Two antennas need a home at the tail of a racing quadcopter, and neither should snap in a crash.

Datum: the point on the deck's top face midway between two posts at x = ±10, y forward. The posts have M2 threads under the 2 mm deck. Between them the deck is open, at least 12 mm wide, from y = 9 back to its rear edge at y = −5.2. The video antenna's lead comes up through this opening.

That antenna has a round stem of 3 to 3.7 mm. It is pushed in by hand and must stand upright when the aircraft flies 45 degrees nose-down. The other antenna is a T whose crossbar lies left to right behind the deck, in a 3 mm sleeve. Keep the part under 18 mm high. We make 3,000 a year.

Soft TPU lets both antennas bend away, and lets one bore grip several stem sizes. A 2 mm thick bar bridges the two posts.

From it a 6 mm tube leans back 45 degrees, so it is upright in nose-down flight. Its 3.8 mm bore opens at the foot over the deck's gap, for the lead. Three ribs inside, on a 2.8 mm circle, squeeze stems from 3 mm up. They begin 5 mm below the mouth with a cone, so the stem enters freely. The tube's top is 12.7 mm above the deck.

Two loops with 2.8 mm bores stretch over the 3 mm sleeve. Their 6.6 mm gap lets them bend aside. Grip and stretch need a test with real antennas.

It is moulded with the tube upright and parted on the middle plane. The halves core the loops, and one slide forms the bore and the gap. The screw holes would lie slanted in the mould, so they are drilled afterwards.

The model, in FreeCAD:

```python
"""Antenna holder. Soft bridge over the rear fork: a leaning tube for the video antenna, two loops for the receiver's."""

import math
import FreeCAD as App
import Part
from FreeCAD import Vector

REAR_POST = (10, -24.5)
SOFT_CLEAR_D = 2.4  # ISO 273, medium
SOFT_EDGE_R = 0.4  # upper edges
BAR_T, BAR_W = 2, 6
TUBE_D, TUBE_BORE = 6, 3.8
GRIP_D = 2.8  # inside the tube's ribs, which squeeze a video antenna's stem of 3 to 3.7
RIBS, RIB_R, RIB_START, RIB_LEAD = 3, 0.6, 5, 2  # they begin under the mouth, with a cone
TUBE_FOOT_Y, TUBE_L, TUBE_LEAN = 5.4, 15, 45
SADDLE_W, SADDLE_REAR_Y = 4.2, -2.4
TONGUE_W, TONGUE_Y, TONGUE_BLEND_R = 5.4, 4.8, 1.5  # blends the tube's foot into the bar
LOOP_X, LOOP_W = 5.3, 4
LOOP_Y, LOOP_D, LOOP_BORE = -8.3, 5, 2.8  # they bend aside and stretch over the 3 mm sleeve of the receiver's T antenna
LOOP_Z, LOOP_NECK_R = 2.4, 1.5
BAR_BLEND_R = 1


def pair(x, y):
    """A place on the left and on the right."""
    return [(-x, y), (x, y)]


def top_edges(shape):
    """The edges round the bar's upper face."""
    return [e for e in shape.Edges if abs(e.CenterOfMass.z - BAR_T) < 1e-4]


REAR_POSTS = pair(*REAR_POST)
TUBE_MOUTH = App.Placement(Vector(0, TUBE_FOOT_Y, 0), App.Rotation(Vector(1, 0, 0), TUBE_LEAN)) * App.Placement(
    Vector(0, 0, TUBE_L), App.Rotation()
)

through = TUBE_L + TUBE_D
rib_lead_z = -RIB_START - RIB_LEAD
rib = Part.makeCylinder(RIB_R, through + rib_lead_z, Vector(0, 0, -through))
rib = rib.fuse(Part.makeCone(RIB_R, 0, RIB_LEAD, Vector(0, 0, rib_lead_z)))

# bar, cut off at Z0 with the tube
x, y, z = REAR_POST[0], BAR_W / 2, -BAR_T
outline = Part.Wire([
    Part.LineSegment(Vector(-x, -y, z), Vector(x, -y, z)).toShape(),
    Part.Arc(Vector(x, -y, z), Vector(x + y, 0, z), Vector(x, y, z)).toShape(),
    Part.LineSegment(Vector(x, y, z), Vector(-x, y, z)).toShape(),
    Part.Arc(Vector(-x, y, z), Vector(-x - y, 0, z), Vector(-x, -y, z)).toShape(),
])
holder = Part.Face(outline).extrude(Vector(0, 0, 2 * BAR_T))
arms = [Part.makeBox(LOOP_W, -LOOP_Y, 2 * BAR_T, Vector(cx - LOOP_W / 2, cy, -BAR_T)) for cx, cy in pair(LOOP_X, LOOP_Y)]
tongue = Part.makeBox(TONGUE_W, TONGUE_Y, 2 * BAR_T, Vector(-TONGUE_W / 2, 0, -BAR_T))
holder = holder.multiFuse(arms + [tongue]).removeSplitter()

upright = [e for e in holder.Edges if abs(e.CenterOfMass.z) < 1e-4]
holder = holder.makeFillet(
    TONGUE_BLEND_R,
    [e for e in upright if abs(e.CenterOfMass.y - BAR_W / 2) < 0.01 and abs(e.CenterOfMass.x) < TONGUE_W],
)
upright = [e for e in holder.Edges if abs(e.CenterOfMass.z) < 1e-4]
holder = holder.makeFillet(
    BAR_BLEND_R,
    [e for e in upright if abs(e.CenterOfMass.y + BAR_W / 2) < 0.01 and abs(e.CenterOfMass.x) < REAR_POST[0] - 0.01],
)

# loops
loops = []
for cx, cy in pair(LOOP_X, LOOP_Y):
    loop = Part.makeCylinder(LOOP_D / 2, LOOP_W, Vector(cx - LOOP_W / 2, cy, LOOP_Z), Vector(1, 0, 0))
    loop.rotate(Vector(cx, cy, LOOP_Z), Vector(1, 0, 0), -135)  # seam inside the bar
    loops.append(loop)
holder = holder.multiFuse(loops).removeSplitter()

top = top_edges(holder)
neck_y = min(e.CenterOfMass.y for e in top)
holder = holder.makeFillet(LOOP_NECK_R, [e for e in top if e.CenterOfMass.y < neck_y + 0.01])
top = top_edges(holder)
neck_y = min(e.CenterOfMass.y for e in top)
# runs on round the loops; the tongue's end is buried in the tube and stays sharp
holder = holder.makeFillet(SOFT_EDGE_R, [e for e in top if neck_y + 0.01 < e.CenterOfMass.y < TONGUE_Y - 0.01])

# saddle under the tube
rise = (TUBE_FOOT_Y - SADDLE_REAR_Y) / math.tan(math.radians(TUBE_LEAN))
saddle = Part.Face(Part.makePolygon([
    Vector(-SADDLE_W / 2, SADDLE_REAR_Y, 0),
    Vector(-SADDLE_W / 2, TUBE_FOOT_Y, 0),
    Vector(-SADDLE_W / 2, SADDLE_REAR_Y, rise),
    Vector(-SADDLE_W / 2, SADDLE_REAR_Y, 0),
])).extrude(Vector(SADDLE_W, 0, 0))
holder = holder.fuse(saddle).removeSplitter()

tube = Part.makeCylinder(TUBE_D / 2, through, Vector(0, 0, -through))
bore = Part.makeCylinder(TUBE_BORE / 2, through, Vector(0, 0, -through))
holder = holder.fuse(tube.transformed(TUBE_MOUTH.toMatrix())).removeSplitter()
holder = holder.cut(bore.transformed(TUBE_MOUTH.toMatrix()))

ribs = []
for i in range(RIBS):
    turn = App.Placement(Vector(0, 0, 0), App.Rotation(Vector(0, 0, 1), -90 + i * 360 / RIBS))
    out = App.Placement(Vector(GRIP_D / 2 + RIB_R, 0, 0), App.Rotation())
    ribs.append(rib.transformed((TUBE_MOUTH * turn * out).toMatrix()))
holder = holder.multiFuse(ribs).removeSplitter()
holder = holder.cut(Part.makeBox(60, 60, through, Vector(-30, -30, -through)))

loop_bore_l = LOOP_X + LOOP_W
holder = holder.cut(
    Part.makeCylinder(LOOP_BORE / 2, 2 * loop_bore_l, Vector(-loop_bore_l, LOOP_Y, LOOP_Z), Vector(1, 0, 0))
)
for x, _ in REAR_POSTS:
    holder = holder.cut(Part.makeCylinder(SOFT_CLEAR_D / 2, 2 * BAR_T, Vector(x, 0, -BAR_T / 2)))

result = holder
Part.show(result)
```
